This is the thigh's half of a left knee hinge on an exoskeleton, five a year, dry and unlubricated. From the knee axis at the shank plate's inner face: a plastic bush (12 mm bore, 14 mm outside, 15 mm long with a 1 mm flange) lies under that face, on a pin that tapers over its first 1.2 mm; the thigh's bar, 16 mm wide with 3.5 mm corners, is 10 mm forward, its end 20.5 mm up and its inner face 2 mm inward, with M4 screws 27 and 40 mm up; a guard screws on in front, 20 mm forward, by M3 screws 2 and 15 mm up and 4.5 mm inward; an angle sensor's holder sits inside on M2.5 screws 8.5 mm up and 8.5 mm to each side. The shank's tooth stops the straight leg 8 mm below the axis, 13 to 16.5 mm forward, and its flat, 14.4 mm from the axis, stops it at 135°. The knee carries 20 N m and an 11 N m sideways twist.

The twist sets the shape. In a 7 mm plate alone, the bush could be only 8 mm long with its flange. The pin's taper leaves 6.8 mm of that to bear, and 11 N m would load its edges to 6 × 11,000 / (12 × 6.8²) = 119 MPa. So the plate grows a boss on its inner side, 18 mm in diameter and 7 mm high. The seat is then 14 mm long, 13.8 mm of the bush bears, and the pressure drops to 29 MPa. The boss also centres the sensor's holder.

I mill plate and boss from one piece of 7075-T6. A groove 1 mm deep locates the bar, so the two M4 screws don't have to hold its angle.

The outline does the stopping. In front, a shoulder lies 8 mm below the axis, with a hollow corner behind it. The rear edge is a flat 14.4 mm from the axis, tilted by 5°, which meets the shank's step at full bend. The guard's M3 threads enter the front edge at mid-thickness, with 2 mm of metal on each side.

CAD program (build123d, mm):

```python
"""Left upper hinge, drawn as a right one (x forward, y up, z outward) and mirrored in x.

The origin is on the knee axis, 8.5 mm outward of the shank plate's inner face.
"""

import math
from build123d import *

X = Vector(1, 0, 0)
Z = Vector(0, 0, 1)
CUT = Mode.SUBTRACT
PITCH = {2: 0.4, 2.5: 0.45, 3: 0.5, 4: 0.7, 5: 0.8}
LEAD_IN = 0.3
BAR_X = 10
BAR_W = 16
SEAT_PLAY, SEAT_R = 0.1, 3.2  # a lever's groove in its hinge plate
ANCHOR_ENDS = (20.5, 110)
ANCHOR_SEAT = -10.5  # the inner face of the thigh's bar
ANCHOR_HINGE_SCREWS = (27, 40)
UPPER_Z, UPPER_BOSS_D, UPPER_BOSS_Z = (-16.5, -9.5), 18, -23.5  # a boss under the encoder lengthens the bush's seat
UPPER_FRONT, UPPER_EYE, STOP_UP = 20, 14, -8  # with the leg straight, a tooth of the lower plate meets this shoulder
BEND_STOP, BEND_TILT = 14.4, 5  # with it fully bent, the plates meet on flats this far from the axis; the upper plate's is its rear edge
UPPER_REAR = [(*tuple(Vector(r - BEND_STOP, up).rotate(Axis.Z, -BEND_TILT))[:2], r) for up, r in ((30, 16), (9, 3))]
UPPER_OUTLINE = [(UPPER_FRONT, STOP_UP, 0), (UPPER_FRONT - 1, 45, 1), *UPPER_REAR, (0, 0, UPPER_EYE), (12.8, STOP_UP - 2.2, -2.2)]
BUSH_D = 14
GUARD_SCREWS, GUARD_SCREW_Z, GUARD_TAP, GUARD_DRILL = (2, 15), -13, 7, 8.5
ENCODER_HOLES = 17


def tangents(circles):
    """The straight runs (from, to, heading) that join a row of circles; a run passes right of a positive one."""
    runs = []
    for (x0, y0, r0), (x1, y1, r1) in zip(circles, circles[1:]):
        way = math.atan2(y1 - y0, x1 - x0) - math.asin((r1 - r0) / math.hypot(x1 - x0, y1 - y0))
        s, c = math.sin(way), math.cos(way)
        runs.append(((x0 + r0 * s, y0 - r0 * c), (x1 + r1 * s, y1 - r1 * c), way))
    return runs


def wrap(before, after, r):
    """The angle through which a path turns round a circle between two runs."""
    return math.copysign(math.copysign(1, r) * (after[2] - before[2]) % math.tau, r)


def trace(circles):
    """Draws the runs and arcs from the first circle's run to the last one's."""
    runs = tangents(circles)
    for a, b, _ in runs:
        Line(a, b)
    for before, after, (x, y, r) in zip(runs, runs[1:], circles[1:]):
        if r:
            mid = before[2] + wrap(before, after, r) / 2
            ThreePointArc(before[1], (x + r * math.sin(mid), y - r * math.cos(mid)), after[0])


def outline(circles):
    first = tangents(circles[:2])[0]
    start = (*((p + q) / 2 for p, q in zip(first[0], first[1])), 0)
    with BuildSketch() as shape:
        with BuildLine():
            trace([start, *circles[1:], circles[0], start])
        make_face()
    return shape.sketch.clean()


def both_halves(half, x=0):
    return [(x + a, b, r) for a, b, r in half] + [(x - a, b, r) for a, b, r in reversed(half)]


def bar_outline(ends, low_r, high_r, width=BAR_W, x=0):
    return both_halves([(width / 2 - low_r, ends[0] + low_r, low_r), (width / 2 - high_r, ends[1] - high_r, high_r)], x)


def slab(circles, z0, z1, mode=Mode.ADD):
    extrude(outline(circles).moved(Pos(0, 0, z0)), amount=z1 - z0, dir=Z, mode=mode)


def boss(at, way, d, length, mode=Mode.ADD):
    with Locations(Plane(origin=at, z_dir=way)):
        Cylinder(d / 2, length, align=(Align.CENTER, Align.CENTER, Align.MIN), mode=mode)


def hole(at, way, d, depth):
    boss(at, way, d, depth, CUT)


def countersink(at, way, d, angle=90):
    with Locations(Plane(origin=at, z_dir=way)):
        Cone(d / 2, 0, d / 2 / math.tan(math.radians(angle / 2)), align=(Align.CENTER, Align.CENTER, Align.MIN), mode=CUT)


def blind(at, way, d, depth, core, drilled):
    """A tapped or reamed hole, with the drill's further depth and point."""
    hole(at, way, d, depth)
    hole(at, way, core, drilled)
    countersink(Vector(at) + way * drilled, way, core, 118)


def grid(middle, pitch):
    return [(middle[0] + sx * pitch[0] / 2, middle[1] + sy * pitch[1] / 2) for sy in (1, -1) for sx in (-1, 1)]


UPPER_GROOVE = bar_outline((ANCHOR_ENDS[0] - SEAT_PLAY, 60), SEAT_R, SEAT_R, BAR_W + SEAT_PLAY, BAR_X)
ENCODER_SCREWS = grid((0, 0), (ENCODER_HOLES, ENCODER_HOLES))


def make_right_upper_hinge():
    with BuildPart() as plate:
        slab(UPPER_OUTLINE, *UPPER_Z)
        boss((0, 0, UPPER_Z[0]), -Z, UPPER_BOSS_D, UPPER_Z[0] - UPPER_BOSS_Z)
        slab(UPPER_GROOVE, ANCHOR_SEAT, UPPER_Z[1], CUT)
        with Locations((0, 0, UPPER_Z[1])):
            CounterSinkHole(BUSH_D / 2, BUSH_D / 2 + LEAD_IN, counter_sink_angle=90)  # 14 H7 for the bush
        with Locations(*[(BAR_X, up) for up in ANCHOR_HINGE_SCREWS]):
            Hole(4 / 2)  # M4
        with Locations(*ENCODER_SCREWS[:2]):
            Hole(2.5 / 2)  # M2.5
        for up in GUARD_SCREWS:
            blind((UPPER_FRONT, up, GUARD_SCREW_Z), -X, 3, GUARD_TAP, 3 - PITCH[3], GUARD_DRILL)
    return plate.part


right = make_right_upper_hinge()

with BuildPart() as left:
    add(mirror(right, about=Plane.YZ, mode=Mode.PRIVATE))

result = left.part
```
